In a plasma etcher the powered electrode, fed with up to 500 W at 13.56 MHz, must stand 10 mm above the chamber's earthed floor, and this part carries, centres and insulates it there. Taking the floor's upper face as zero, the floor is 15 mm thick with a 60.4 mm hole, the electrode is a disc 152 mm across with a 40 mm stem that runs down through the hole, an O-ring of 85 x 3.5 mm seals at 0 and another at 10, and an earthed shield of 156 mm bore stands round disc and insulator above the floor. A nut on the stem clamps the stack from below through a separate insulator under the floor; the surroundings are high vacuum with fluorine and oxygen radicals, the electrode is water cooled, and the yearly need is 20.

The part has to insulate at RF, seal on both faces and stand oxygen radicals, which eat plastics. Alumina does all three. It is pressed and fired, and only the seal faces, neck and bore are diamond ground; the rim can stay as fired, because 2 mm lie between it and the shield.

The disc is 152 mm across like the electrode, so it backs it to the edge. Its 10 mm also set the stray capacitance to the floor: 8.85 × 9.8 × 0.0153 / 0.010 = about 130 pF. Half the thickness would double it, and with it the current that bypasses the plasma.

A 60 mm neck fills the floor's hole and lines it with 9.8 mm of ceramic round the stem. With 0.2 mm of play outside and 0.2 inside, the electrode can stray by 0.4 mm at most from the middle of that hole. The neck is 14.5 mm long in a 15 mm floor, so the nut clamps the disc and never the neck.

The neck meets the disc in a radius of 0.5 mm. A grinding wheel can't leave a sharp inside corner, and alumina cracks from it. The radius alone would ride on the edge of the floor's hole, 0.2 mm from the neck, and hold the disc 0.1 mm off the floor, with the nut's load on that edge. The floor's designer is therefore asked for a chamfer of 1 mm x 45° at the hole's upper edge. The radius then clears it by 0.35 mm even where the neck touches the side of the hole.

The part in build123d (millimetres):

```python
"""Cathode insulator."""

from build123d import *

FLOOR_T = 15
CATHODE_D = 152
INSULATOR_T = 10
INSULATOR_NECK = 60
INSULATOR_CORNER = 0.5  # needs a chamfer of 1 on the floor's hole
CATHODE_STEM_D = 40
ADD, CUT = Mode.ADD, Mode.SUBTRACT
MIDDLE = [(0, 0)]


def boss(d, z0, z1, spots=MIDDLE, on=Plane.XY, mode=ADD):
    with Locations(*[on.location * Pos(x, y, (z0 + z1) / 2) for x, y in spots]):
        Cylinder(d / 2, z1 - z0, mode=mode)


def drill(d, z0, z1, spots=MIDDLE, on=Plane.XY):
    boss(d, z0, z1, spots, on, CUT)


with BuildPart() as insulator:
    boss(CATHODE_D, 0, INSULATOR_T)
    boss(INSULATOR_NECK, 0.5 - FLOOR_T, 0)
    fillet(insulator.edges().filter_by(GeomType.CIRCLE).sort_by_distance((0, 0, 0))[0], INSULATOR_CORNER)  # where the neck meets the disc
    drill(CATHODE_STEM_D + 0.4, -FLOOR_T, INSULATOR_T)

result = insulator.part
```
